The last turning part of a robot's wrist carries 25 kg of tooling, with 35 N m of tipping at its bearing, drive peaks of 90 N m and 120 rpm, while a torch cable in a 50.9 mm plastic sleeve runs through its middle. Distances count back from the tool face, which offers eight M4 threads and a 4 mm dowel hole on a 65 mm circle and centres a 54.9 mm spigot, 3 mm long: a 75 mm seal runs at 2 to 8 mm, a crossed roller bearing of 70 mm bore sits at 22 to 30 mm, a driving bevel ring is drawn against the bearing's inner ring, over a shim, by eight M3 screws on a 62.5 mm circle, and stands 0.3 mm clear of the face at 32 mm that takes their threads, and a 55 mm seal runs at 56 to 61 mm. The sleeve's 54.8 mm head lies between 3 and 6 mm deep, there is oil between the seals, and 1,000 flanges are needed a year.

Every interface is round and on one axis, so the flange is a single turning from 42CrMo4 tube, ground where bearing and seals run.

The sleeve sets the bore at 51 mm, and the outside steps down from the face: 75 mm for the front seal, 70 mm for the bearing against a 2.5 mm shoulder, and 55 mm for the rear seal. That last tube has only 2 mm of wall. It carries no torque, since the drive enters in front of it, at the bearing's shoulder. The M3 screws clamp the inner ring between bevel ring and shoulder with about 3 kN each, and the friction on its faces, at a radius of 36 mm, holds 8 × 3,000 × 0.15 × 0.036 = 130 N m against the 90 N m peak.

At the face the bore opens to 55 mm for 6 mm, to take the sleeve's head and centre the tool. The M4 holes then have 3 mm of metal on each side. They are threaded 11 mm deep and end well short of the M3 holes that come from behind.

The model, in build123d:

```python
"""Tool flange. Its axis is z, which points to the tool; the tool face lies at z = 90, and the brief's distances count back from there."""

import math
from collections import namedtuple
from build123d import *

FLANGE_X = 90
PITCH = {3: 0.5, 4: 0.7, 5: 0.8, 6: 1, 8: 1.25, 10: 1.5, 12: 1.75, 14: 2, 16: 2}
POINTED = 25  # the largest pointed drill and reamer; larger holes take a flat drill and the boring head
CENTRE = [(0, 0)]


def facing(way, x=0, y=0, z=0):
    """A plane through the point that looks along a named axis. Its sketch x is the link's x, or y on the X planes."""
    normal = Vector(*(float(way[0] + "1") * (way[1] == axis) for axis in "XYZ"))
    return Plane((x, y, z), x_dir=(0, 1, 0) if way[1] == "X" else (1, 0, 0), z_dir=normal)


def polar(radius, angle):
    return radius * math.cos(math.radians(angle)), radius * math.sin(math.radians(angle))


def circle_of(count, diameter, start=0):
    return [polar(diameter / 2, start + 360 * k / count) for k in range(count)]


def belt(circles, plane=Plane.XY, inset=0):
    """The face inside a belt laid anticlockwise round circles (x, y, r); one with a negative r presses in from outside."""
    circles = [(Vector(x, y), r - inset) for x, y, r in circles]
    normals = [math.degrees(math.atan2((b - a).Y, (b - a).X) - math.acos((ra - rb) / (b - a).length)) for (a, ra), (b, rb) in zip(circles, circles[1:] + circles[:1])]
    edges = []
    for k, (centre, r) in enumerate(circles):
        come, go, (after, after_r) = normals[k - 1], normals[k], circles[(k + 1) % len(circles)]
        turn = (go - come) % 360 if r > 0 else -((come - go) % 360)
        edges.append(Edge.make_three_point_arc(*(centre + Vector(polar(r, a)) for a in (come, come + turn / 2, go))))
        edges.append(Edge.make_line(centre + Vector(polar(r, go)), after + Vector(polar(after_r, go))))
    return plane * Face(Wire(edges))


def block(x0, x1, y0, y1, z0, z1):
    return Solid.make_box(x1 - x0, y1 - y0, z1 - z0, Plane((x0, y0, z0)))


def turned(profile, plane=Plane.XY):
    """A profile of (radius, height) revolved about the plane's normal."""
    with BuildPart() as part:
        with BuildSketch(Plane(plane.origin, x_dir=plane.x_dir, z_dir=-plane.y_dir)):
            Polygon(*profile, align=None)
        revolve(axis=Axis(plane.origin, plane.z_dir))
    return part.part


def stepped(start, outside, inside=(), edge=0.4):
    """A turned profile from steps (diameter, up to) or cones (diameter, diameter, up to). Its square corners get a lead-in chamfer, save at small drilled holes."""
    def side(steps):
        starts = [start] + [step[-1] for step in steps]
        return [point for step, z in zip(steps, starts) for point in ((step[0] / 2, z), (step[-2] / 2, step[-1]))]

    points = side(outside) + side(inside or [(0, outside[-1][-1])])[::-1]
    points = [Vector(p) for k, p in enumerate(points) if p != points[k - 1]]
    points = [p for k, p in enumerate(points) if p.X or points[k - 1].X or points[(k + 1) % len(points)].X]
    profile = []
    for before, here, after in zip(points[-1:] + points, points, points[1:] + points[:1]):
        come, go = here - before, after - here
        square = edge and here.X > 4 * (come.Y < 0 or go.Y < 0) and come.normalized().cross(go.normalized()).Z > 0.999 and min(come.length, go.length) > 2.2 * edge
        profile += [here - come.normalized() * edge, here + go.normalized() * edge] if square else [here]
    return [(round(p.X, 4), round(p.Y, 4)) for p in profile]


Cut = namedtuple("Cut", "kind plane spots size depth more")


def tapped(plane, spots, size, depth, spare=3):
    """Threads of that depth, drilled so many pitches deeper."""
    return Cut("tap", plane, spots, size, depth, depth + spare * PITCH[size])


def reamed(plane, spots, d, depth):
    return Cut("ream", plane, spots, d, depth, depth + 1)


def slotted(plane, start, end, width, depth):
    return Cut("slot", plane, CENTRE, (start, end), depth, width)


def zero_line(plane, start, end):
    """A witness mark. It points at its fellow on the next link when the axis stands at zero."""
    return slotted(plane, start, end, 1.2, 0.6)


def pilot_d(cut):
    """The drill that goes before a tap or a reamer."""
    return {"tap": round(cut.size - PITCH.get(cut.size, 0) + 0.01, 1), "ream": round(cut.size, 1) - (0.2 if cut.size <= 13 else 0.5)}.get(cut.kind, cut.size)


def cutters(cuts):
    """The solids that these features take away. Drills up to 25 leave a point of 140 degrees."""
    solids = []
    for cut in cuts:
        kind, plane, spots, size, depth, more = cut
        if kind == "face":
            shape = block(*size, -depth, 0)
        elif kind == "pocket":
            shape = Solid.extrude(belt(size), (0, 0, -depth))
        elif kind == "slot":
            shape = Solid.extrude(belt([(x, y, more / 2) for x, y in size]), (0, 0, -depth))
        elif kind == "groove":
            shape = turned(stepped(-depth, [(size + more, 0)], [(size - more, 0)], edge=0)).solid()
        else:
            r = size / 2
            pilot = pilot_d(cut) / 2
            point = pilot * math.tan(math.radians(20)) * (2 * pilot <= POINTED)
            if kind == "bore":
                wall = [(r + more, 0), (r, -more)][:2 if more else 1] + [(r, -depth), (0, -depth)]
            elif kind == "drill":
                wall = [(r, 0), (r, -depth), (0, -depth - point)]
            else:
                wall = [(r, 0), (r, -depth), (pilot, -depth), (pilot, -more), (0, -more - point)]
            shape = turned([(0, 0), *wall]).solid()
        solids += [shape.moved(plane.location * Pos(x, y)) for x, y in spots]
    return solids


J6_BEARING = (70, 86, 8)
J6_SEAL = (75, 85, 6)
WRIST_BORE = 55
J6_BEARING_X = 60
BEVEL_SPOTS, TOOL_SPOTS, TOOL_DOWEL = circle_of(8, 62.5), circle_of(8, 65, 22.5), [(32.5, 0)]
TOOL_FLANGE = stepped(27, [(WRIST_BORE, J6_BEARING_X - 2), (J6_BEARING[0], J6_BEARING_X + J6_BEARING[2]), (J6_SEAL[0], FLANGE_X)], [(51, FLANGE_X - 6), (WRIST_BORE, FLANGE_X)], edge=0.6)
TOOL_FLANGE_CUTS = [tapped(facing("+Z", z=FLANGE_X), TOOL_SPOTS, 4, 11), reamed(facing("+Z", z=FLANGE_X), TOOL_DOWEL, 4, 7), zero_line(facing("+Z", z=FLANGE_X), (0, 31), (0, 38)),
                    tapped(facing("-Z", z=J6_BEARING_X - 2), BEVEL_SPOTS, 3, 9)]
profile = TOOL_FLANGE
cuts = TOOL_FLANGE_CUTS
less = ()

with BuildPart() as part:
    add(turned(profile))
    for solid in less:
        add(solid, mode=Mode.SUBTRACT)
    if cuts:
        add(cutters(cuts), mode=Mode.SUBTRACT)

result = part.part
```
